Water level has to move a latch arm in a cistern, without a spring, by way of this float. The arm's bar stands upright when the float is up, with its outer edge 34 mm from the pivot; when the float is down, the bar leans 26.5° outward. The latch needs about 12 N mm to swing either way: lifted by the float under water, and pulled back by it once the level has fallen. The bar is 4 mm thick and has V-notches in its outer edge, 5 mm wide, 2.3 mm deep and 5.5 mm apart. Behind them, 5 mm in from the edge, runs a cross rib 10 mm wide and 2 mm thick. A fitter must be able to shift the float from notch to notch by hand, and it must stay there for years. There is 115 mm of room front to back and 55 mm outward from the bar. Production is 200,000 a year.

The float must be buoyant under water and heavy after it, so it is a box with a wall across: an air pocket open downward, and a tray open upward. At 41 × 50 × 54 mm, the pocket holds about 47 mL and the tray 44 mL. Centred 55 mm from the pivot, the full tray gives 24 N mm, twice the need. The pocket gives less, for it meets the rising water while the bar leans 26.5°: a wedge of 37.6² × tan 26.5° / 2 × 46.6 mm, or 16 mL, fills with water. The 31 mL of air left give 17 N mm, 1.4 times the need.

I mould it in ABS with 1.5 mm walls, cored from both ends between two plates. The finger's foot is 1.8 mm thick: on a 1.5 mm wall it would overhang the tray by 0.3 mm, and the tray's core couldn't draw. So that wall is 1.8 mm thick under the finger, over its 10 mm width and down to the tray's floor.

A channel 22 mm long hooks behind the bar's cross rib. Above it stands a springy finger, whose tooth bites 1.3 mm into a notch. The finger tapers from 1.8 to 1.3 mm; bending it out over 16 mm strains it by about 3 × 1.8 × 1.3 / (2 × 16²) = 1.4%. In a notch it is relaxed, so it can't creep and lose its grip.

The part in CadQuery (millimetres):

```python
"""Side float.

The origin is on the bar's outer edge, level with the box's top; +X points inward, from the box to the bar.
Only BAR_FRONT and TRACK_X (the bar's cross rib) are measured from the arm's pivot.
"""

from math import radians, tan
import cadquery as cq

WALL = 2
THIN_WALL = 1.5
CORE_DRAFT = 0.5  # degrees
FIT = 0.1
PLAY = 0.25
BAR_FRONT = -34
TRACK_X = -29
NOTCH_W = 5
NOTCH_DEPTH = 2.3
ARM_T = 4
TRACK_W = 10
BOX_L = 41
BOX_H = 54
BOX_CORNER = 3
CHANNEL_L = 10
CHANNEL_H = 22
FINGER_L = 16
FINGER_T = 1.8
BOX_W = 50
TRAY_H = 25
FINGER_W = TRACK_W
FINGER_TIP_T = 1.3
FINGER_BITE = 1.3
BOX_X = -PLAY - BOX_L / 2


def lean(height):
    """How far a drafted wall leans over this height."""
    return height * tan(radians(CORE_DRAFT))


def pad(at, length, width, height, corner=0):
    """A drafted block that stands on the point, or hangs from it if its height is negative."""
    foot = cq.Sketch().rect(length, width)
    if corner:
        foot = foot.vertices().fillet(corner).reset()
    return cq.Workplane("XY", origin=at).placeSketch(foot).extrude(height, taper=CORE_DRAFT)


flank, room, inset = NOTCH_W / 2 / NOTCH_DEPTH, PLAY + lean(CHANNEL_H), THIN_WALL + lean(TRAY_H)
root, tip = flank * (NOTCH_DEPTH + FIT), flank * (NOTCH_DEPTH - FINGER_BITE)

# Detent finger: its tooth sits in a notch of the bar, and it is bent only between notches, so it can't creep
finger = (
    cq.Workplane("XZ")
    .polyline([(-PLAY, 0), (-FIT, FINGER_L - root), (FINGER_BITE, FINGER_L - tip), (FINGER_BITE, FINGER_L + tip),
               (-FIT, FINGER_L + root), (-FIT - FINGER_TIP_T, FINGER_L + root), (-PLAY - FINGER_T, 0)])
    .close()
    .extrude(FINGER_W, both=True)
    .intersect(pad((0, 0, 0), CHANNEL_L, FINGER_W, 2 * FINGER_L))
)

# Channel whose lips hook behind the track
channel = (
    pad(((CHANNEL_L - 1) / 2, 0, 0), CHANNEL_L + 1, TRACK_W + 2 * (WALL + PLAY), -CHANNEL_H)
    .cut(pad((0, 0, -CHANNEL_H), 2 * (TRACK_X + WALL - BAR_FRONT + room), TRACK_W + 2 * room, CHANNEL_H))
    .cut(pad((CHANNEL_L, 0, -CHANNEL_H), CHANNEL_L, ARM_T + 2 * room, CHANNEL_H))
)

# Box; the water left in its tray weighs it down when the level falls
box = (
    pad((BOX_X, 0, 0), BOX_L, BOX_W, -BOX_H, BOX_CORNER)
    .union(channel)
    .union(finger)
    .cut(pad((BOX_X, 0, 0), BOX_L - 2 * THIN_WALL, BOX_W - 2 * THIN_WALL, -TRAY_H, BOX_CORNER - THIN_WALL))
)

# Under the finger the tray's wall is as thick as the finger's foot, so that the tray's core can draw
box = box.union(
    pad((-PLAY - THIN_WALL, 0, -TRAY_H), 2 * (FINGER_T - THIN_WALL + lean(TRAY_H)), FINGER_W + 2 * lean(TRAY_H), TRAY_H)
)

# Air pocket, open downward
box = box.cut(
    pad((BOX_X, 0, -BOX_H), BOX_L - 2 * inset, BOX_W - 2 * inset, BOX_H - TRAY_H - THIN_WALL, BOX_CORNER - inset)
)

result = box
```
